- Job: carries one arm of a hexacopter out from the hull and leads its motor wires through, dry.
- Datum: the joint with the hull, z outward along the arm.
- Hull end, z = 0: a round root 64 mm outside with a 1.2 mm wall. Its inside is recessed to 63 mm for a little over 8 mm, to take this part.
- Inside, two flat tails of a hull rib reach to z = 14 at top and bottom, within a 61.2 mm circle.
- Outer end, z = 119: a coupling socket with a 46 mm shoulder. Its sleeve enters 22 mm, 43.7 mm across at the mouth and narrowing 0.6 degrees a side. It is glued in, and held by four 2.4 mm blind rivets at z = 103, at top, bottom and both sides.
- Load: the rotor lifts 40 N at z = 404, so 16.2 N m at the joint.
- Rain and dust; painted with the hull.
- 3,000 a year.

A closed tube has no seam to leak or split, so the stub is moulded in one piece along its axis, in PA6-GF30. The outside narrows all the way from 64 to 46 mm, with 0.6 degrees of draft even on its straight ends. One core forms the bore from the hull end, and another forms the socket's seat from the tip.

The taper starts 34 mm from the joint, beyond the rib's tails. It is an S of two wide arcs, so the section has no sharp step.

The wall is 1.2 mm. At the joint a lip 0.6 mm thick and 8 mm long enters the hull, and bears 16.2 N m / 1,806 mm³ = 9.0 MPa at its root. The glue round it sees 0.65 MPa.

At the tip the wall is 1 mm over the socket, which backs it up. Four 2.5 mm rivet holes, 16 mm from the end, are drilled in a jig.

The model, in CadQuery:

```python
"""Stub. The solid has z = 0 at its joint with the hull; STUB_JOINT, STUB_END and the places that end in _AT count from the middle of the hull."""

import math
import cadquery as cq

DRAFT = 0.6
WALL = 1.2
STUB_ROOT_D, STUB_TIP_D, STUB_END = 64, 46, 315
STUB_TAPER_AT = 230
STUB_TAPER_R = 170
STUB_TAPER_TURN = 13.5
STUB_JOINT, STUB_LAP = 196, 8  # moulded with the hull, the stubs would not fill to their tips: from here on each is a seamless tube, lapped into the hull
STUB_TIP_WALL = 1
SOCKET_L = 22
SLEEVE_PLAY = 0.3
RIVET_HOLE_D = 2.5
STUB_RIVET_AT = 299


def sin(angle):
    return math.sin(math.radians(angle))


def cos(angle):
    return math.cos(math.radians(angle))


def tan(angle):
    return math.tan(math.radians(angle))


SOCKET_D = STUB_TIP_D - 2 * STUB_TIP_WALL - SLEEVE_PLAY
STUB_L = STUB_END - STUB_JOINT


def turned(*points):
    """A solid of revolution about z from a closed outline of (radius, z)."""
    return cq.Workplane("XZ").polyline(points).close().revolve(360, (0, 0, 0), (0, 1, 0))


def stub_form(inset):
    """The bottle-shaped stub along z, as a solid that stands on its joint. Even its straight ends have draft."""
    steepest = DRAFT + STUB_TAPER_TURN
    drop = (STUB_ROOT_D - STUB_TIP_D) / 2 - STUB_L * tan(DRAFT)
    waist_r = drop / (cos(DRAFT) - cos(steepest) - (sin(steepest) - sin(DRAFT)) * tan(DRAFT)) - STUB_TAPER_R
    root = STUB_TAPER_AT - STUB_JOINT
    shoulder, waist = STUB_TAPER_R - inset, waist_r + inset
    dx, dz = cos(steepest) - cos(DRAFT), sin(steepest) - sin(DRAFT)
    return (
        cq.Workplane("XZ")
        .moveTo(STUB_ROOT_D / 2 - inset, 0)
        .line(-root * sin(DRAFT), root * cos(DRAFT))
        .tangentArcPoint((shoulder * dx, shoulder * dz))
        .tangentArcPoint((waist * dx, waist * dz))
        .lineTo(STUB_TIP_D / 2 - inset, STUB_L)
        .lineTo(0, STUB_L)
        .lineTo(0, 0)
        .close()
        .revolve(360, (0, 0, 0), (0, 1, 0))
    )


def stub_blank():
    """As moulded, with its lip below the joint and the tapered seat of the socket in its tip."""
    bore, lip, slope = STUB_ROOT_D / 2 - WALL, (STUB_ROOT_D - WALL) / 2, STUB_LAP * tan(DRAFT)
    seat, floor = (SOCKET_D + SLEEVE_PLAY) / 2, STUB_L - SOCKET_L
    inside = stub_form(WALL).intersect(cq.Workplane("XY").circle(STUB_ROOT_D).extrude(floor))
    socket = turned((0, floor), (seat - SOCKET_L * tan(DRAFT), floor), (seat, STUB_L), (0, STUB_L))
    return (
        stub_form(0)
        .union(turned((bore, 0), (lip, 0), (lip - slope, -STUB_LAP), (bore + slope, -STUB_LAP)))
        .cut(inside)
        .cut(socket)
    )


def rivet_drill(plane):
    """A drill right across the tube, for two opposite rivet holes."""
    return (
        cq.Workplane(plane, origin=(0, 0, STUB_RIVET_AT - STUB_JOINT))
        .circle(RIVET_HOLE_D / 2)
        .extrude(STUB_TIP_D, both=True)
    )


blank = stub_blank()

result = blank.cut(rivet_drill("YZ")).cut(rivet_drill("XZ"))
```
